The beam of a stair climber's right-hand track: it holds the tail roller's axle, backs the belt's sliding strip and encloses the returning belt.

Datum: the tail axle's centre. a runs along the track, b away from the stairs.
- Axle 17 mm, adjustable ±6 mm along a.
- Belt 70 mm wide; the returning run reaches b = 48.
- Sliding strip from a = 50 to 670: a tongue 73.6 mm wide, with shoulders out to 86 mm that need support at b = -11. Side screws of 4.2 mm at b = 0 and a = 76 and 598.
- A hinge plate on the inner side, with M10 bolts at b = 23 and a = 66, 110 and 218.
- The drive housing takes over at a = 617 to 638. It is welded on and joins the beams of both tracks.
- Load: 2.4 kN from a step edge, anywhere up to a = 617, carried by the hinge plate.
- Outdoors, 60 a year.

A channel open toward the stairs does all three jobs: its legs carry axle and strip, and its web covers the returning belt. It is laser-cut from 3 mm S235, folded twice, and powder-coated once the drive housing is welded on.

Outside it is 80 mm wide, so 74 mm remain inside: 2 mm beside the belt on each side and 0.4 mm in all round the strip's tongue. The leg edges lie at b = -11 and carry the strip's shoulders. The web's inner face at b = 59 clears the belt by 11 mm.

The worst load is at the far end: 2.4 kN × 0.40 m to the last bolt is 0.96 kNm. The 73 mm high section has a modulus of about 7.8 cm³, which gives some 125 MPa against 235. The hinge plate sits 40 mm beside the load, which would also twist an open channel; the drive housing, welded to the beams of both tracks, holds the far end against that.

At the tail the legs reach down to b = -24 to surround the axle's slots, 17.3 mm wide and 29.3 mm long. The hinge bolts pass through the inner leg only.

CAD program (build123d, mm):

```python
"""Right beam."""

import math
from build123d import *

X = Vector(1, 0, 0)
Z = Vector(0, 0, 1)
SHEET = 3
CLEAR = {3: 3.4, 4: 4.5, 5: 5.5, 6: 6.6, 8: 9, 10: 11, 12: 13.5}  # clearance holes for metric screws
AXLE_D = 17
BEAM_W, BEAM_TOP, BEAM_EDGE, BEAM_TAIL, BEAM_END = 80, 62, -11, -26, (617, 638)
LONG_STRIP_SCREWS = (76, 598, 632)
TENSION = 6
SECTOR_BOLTS = (66, 110, 218)
SECTOR_BOLT_B = 23


def outline(corners):
    """A face from corners (u, v), or (u, v, radius) where the corner is rounded."""
    points, edges, ends = [Vector(c[0], c[1]) for c in corners], [], []
    for k, here in enumerate(points):
        back, on = (points[k - 1] - here).normalized(), (points[(k + 1) % len(points)] - here).normalized()
        radius, half = corners[k][2] if len(corners[k]) > 2 else 0, math.radians(back.get_angle(on)) / 2
        leg = radius / math.tan(half)
        ends.append((here + back * leg, here + (back + on).normalized() * (radius / math.sin(half) - radius), here + on * leg))
    for k, (first, middle, last) in enumerate(ends):
        if (ends[k - 1][2] - first).length > 1e-6:
            edges.append(Edge.make_line(ends[k - 1][2], first))
        if (first - last).length > 1e-6:
            edges.append(Edge.make_three_point_arc(first, middle, last))
    face = Face(Wire(edges))
    return face if face.normal_at().Z > 0 else -face


def folded(line, thickness, radius=None):
    """The section of a folded sheet: line is its outer face, and turns left at every bend."""
    radius, points, inner = radius or thickness, [Vector(*p) for p in line], []
    lefts = [Z.cross((b - a).normalized()) for a, b in zip(points, points[1:])]
    for k, here in enumerate(points):
        one, two = lefts[max(k - 1, 0)], lefts[min(k, len(lefts) - 1)]
        inner.append(here + (one + two) * (thickness / (1 + one.dot(two))))
    bend = [0, *[1] * (len(points) - 2), 0]
    return outline([(p.X, p.Y, (radius + thickness) * b) for p, b in zip(points, bend)] + [(p.X, p.Y, radius * b) for p, b in zip(inner, bend)][::-1])


def rounded(width, height, radius, at=(0, 0)):
    return outline([(at[0] + i * width / 2, at[1] + k * height / 2, radius) for i, k in ((-1, -1), (1, -1), (1, 1), (-1, 1))])


def drill(at, along, diameter, depth, sink=0):
    """A hole in the piece that is being built; sink is the diameter of its countersink."""
    add(Solid.make_cylinder(diameter / 2, depth, Plane(at, z_dir=along)), mode=Mode.SUBTRACT)
    if sink:
        add(Solid.make_cone(sink / 2, diameter / 2, (sink - diameter) / 2, Plane(at, z_dir=along)), mode=Mode.SUBTRACT)


def prism(face, plane, start, end, mode=Mode.ADD):
    """A face laid on plane and extruded from start to end, in the piece that is being built."""
    extrude(plane.offset(start) * face, amount=end - start, dir=plane.z_dir, mode=mode)


HALF = BEAM_W / 2

with BuildPart() as beam:
    prism(folded([(HALF, -40), (HALF, BEAM_TOP), (-HALF, BEAM_TOP), (-HALF, -40)], SHEET), Plane.XY, BEAM_TAIL, BEAM_END[1])
    side = [(BEAM_TOP, BEAM_TAIL), (BEAM_TOP, BEAM_END[1]), (BEAM_TOP - 2 * SHEET - 2, BEAM_END[1]), (BEAM_EDGE, BEAM_END[0]), (BEAM_EDGE, 40), (-24, 20, 20), (-24, BEAM_TAIL, 22)]
    prism(outline(side), Plane.YZ, -HALF, HALF, Mode.INTERSECT)
    prism(rounded(AXLE_D + 0.3, AXLE_D + 0.3 + 2 * TENSION, AXLE_D / 2 + 0.15), Plane.YZ, -HALF, HALF, Mode.SUBTRACT)  # the tail axle slides to tension the belt
    for a in LONG_STRIP_SCREWS[:2]:
        drill((-HALF, 0, a), X, CLEAR[4], BEAM_W)
    for a in SECTOR_BOLTS:
        drill((-HALF, SECTOR_BOLT_B, a), X, CLEAR[10], SHEET)

result = beam.part
```
